Under a loaded cart, this part ties the two side frames together above a pair of swivel casters, and with two per cart we need 4,000 a year. From the middle of its top face, the frames' ledges rest on it from 197.5 mm outward each side, with a 4 mm inside corner radius leading down to a skirt at 223.5 mm; the casters swivel at ±167 mm, each with 80 x 105 mm plates and M8 bolts at 60 mm lengthwise by 86 mm across, their forks sweeping a 47 mm radius just below the plates and their wheels reaching to 32 mm below the top face. A separate 4 mm reinforcement with a second moment of 11,200 mm⁴ will nest underneath later and share a 117 N·m bending moment, in wet, detergent-washed surroundings.

A downward-open channel in 1.2 mm stainless 304 gives the frames a flat seat and the reinforcement a pocket. The sheet is thin because the reinforcement does most of the bending work: this section adds about 4,800 mm⁴, and 117 N·m on the pair puts its flange tips at about 125 MPa. Alone it would exceed 400 MPa.

It is 127 mm wide, which clears the caster plate and the swinging fork. The 20 mm flanges end 12 mm above the wheels. At 438 mm long, it stops 0.5 mm before the ledge's corner radius, so it seats flat with 21.5 mm of overlap at each end. The outer bolts are then only 9 mm from the ends, which I accept because the joint is clamped.

The blank is laser-cut with eight 9 mm holes and folded twice.

The model, in CadQuery:

```python
"""Cross channel."""

import cadquery as cq

THIN_T, THIN_R = 1.2, 2  # sheet and inside radius of the folds
CASTER_Y = 167
BOLT_X, BOLT_Y, BOLT_HOLE = 60, 86, 9
CHANNEL_L, CHANNEL_W, CHANNEL_H = 438, 127, 20


def rounded_block(width, height, top, radius):
    """Block along Y with its two long top edges rounded."""
    return (
        cq.Workplane("XY", origin=(0, 0, top - height))
        .box(width, CHANNEL_L, height, centered=(True, True, False))
        .edges("|Y and >Z")
        .fillet(radius)
    )


width = CHANNEL_W
height = CHANNEL_H
thickness = THIN_T
radius = THIN_R

outside = rounded_block(width, height, 0, radius + thickness)
inside = rounded_block(width - 2 * thickness, height - thickness, -thickness, radius)

bolt_points = [
    (x, caster_y + y)
    for caster_y in (-CASTER_Y, CASTER_Y)
    for x in (-BOLT_X / 2, BOLT_X / 2)
    for y in (-BOLT_Y / 2, BOLT_Y / 2)
]

result = (
    outside.cut(inside)
    .copyWorkplane(cq.Workplane("XY"))
    .pushPoints(bolt_points)
    .hole(BOLT_HOLE)
)
```
